A sliding rod in a vacuum cup must not turn in its sleeve. One screw, fitted radially through the sleeve's wall, has to prevent that. All radii are from the rod's axis.

- Sleeve: M3 x 0.5 hole from radius 7.5 mm, where there is a flat seat of 5.2 mm diameter, to radius 5 mm. The hole's mouth is countersunk to 4.2 mm at 90°.
- Rod: 9.94 mm diameter, with a lengthwise groove 2.5 mm wide and its floor at radius 3.5 mm. The groove's edges are chamfered outward from radius 4.6 mm.
- The rod slides 6 mm and must never be pinched.
- Torque on the rod: up to 0.18 N m.
- Nothing may stand beyond radius 12.5 mm.
- It is fitted with a common hand tool, in dusty indoor air.
- Quantity: 5,000 a year.

The torque puts 0.18 / 0.0046 = 39 N on the point. Over a 2.3 mm section that is about 9 MPa of shear, so soft cold-heading steel is ample. At 5,000 a year I head the blank, slot it, roll the thread and nickel plate it.

The plain point has 0.1 mm of play on each side of the groove. It is 1.1 mm long and ends at radius 3.9 mm, 0.4 mm above the groove's floor. The 5 mm head reaches its seat first, so tightening can't pinch the rod.

The screw alone doesn't stay tight: so short a neck hardly stretches, and backing out by 0.7 mm, or 1.4 turns, lifts the point off the groove's walls. So I fit it with medium-strength threadlocker, at 0.3 N m; a screwdriver still undoes it. The thread and its hole are wiped free of grease first, and one small drop goes on the thread near the head, so that none reaches the groove and grips the rod.

The thread runs through the whole wall to radius 5 mm. It stops 0.5 mm below the head, where the 2.68 mm blank stays unrolled; the countersink takes this neck. The head is 2.4 mm high and ends at radius 9.9 mm. It has a 1 mm slot for a flat screwdriver.

The model, in FreeCAD:

```python
"""Guide screw. z = 0 is the underside of the head."""

import FreeCAD as App
import Part
from FreeCAD import Vector

edge_break = 0.2
sleeve_bore = 10  # where the rod slides
screw_seat_r = 7.5
screw_d, screw_pitch = 3, 0.5  # M3, fitted with threadlocker
screw_head_d, screw_head_h = 5, 2.4
screw_slot_w, screw_slot_h = 1, 1
screw_thread_h = screw_seat_r - sleeve_bore / 2  # through the sleeve's whole wall
screw_point_d, screw_point_h = 2.3, 1.1  # dog point
screw_blank_d = screw_d - 0.65 * screw_pitch


def rim(shape, d, z):
    """The round edge of diameter d at height z."""
    return [e for e in shape.Edges if isinstance(e.Curve, Part.Circle) and abs(2 * e.Curve.Radius - d) < 1e-4 and abs(e.Curve.Center.z - z) < 1e-4]


def make_round(d, low, high):
    """A cylinder on the axis between two heights."""
    return Part.makeCylinder(d / 2, high - low, Vector(0, 0, low))


tip = -screw_thread_h - screw_point_h
screw = make_round(screw_head_d, 0, screw_head_h).multiFuse([
    make_round(screw_blank_d, -screw_pitch, 0),
    make_round(screw_d, -screw_thread_h, -screw_pitch),
    make_round(screw_point_d, tip, -screw_thread_h),
]).removeSplitter()
screw = screw.makeFillet(edge_break, rim(screw, screw_head_d, screw_head_h))
screw = screw.makeChamfer(edge_break, rim(screw, screw_point_d, tip))

# the slot runs out past both sides of the head
slot = Part.makeBox(2 * screw_head_d, screw_slot_w, screw_slot_h,
                    Vector(-screw_head_d, -screw_slot_w / 2, screw_head_h - screw_slot_h))
screw = screw.cut(slot)

result = screw
Part.show(result)
```
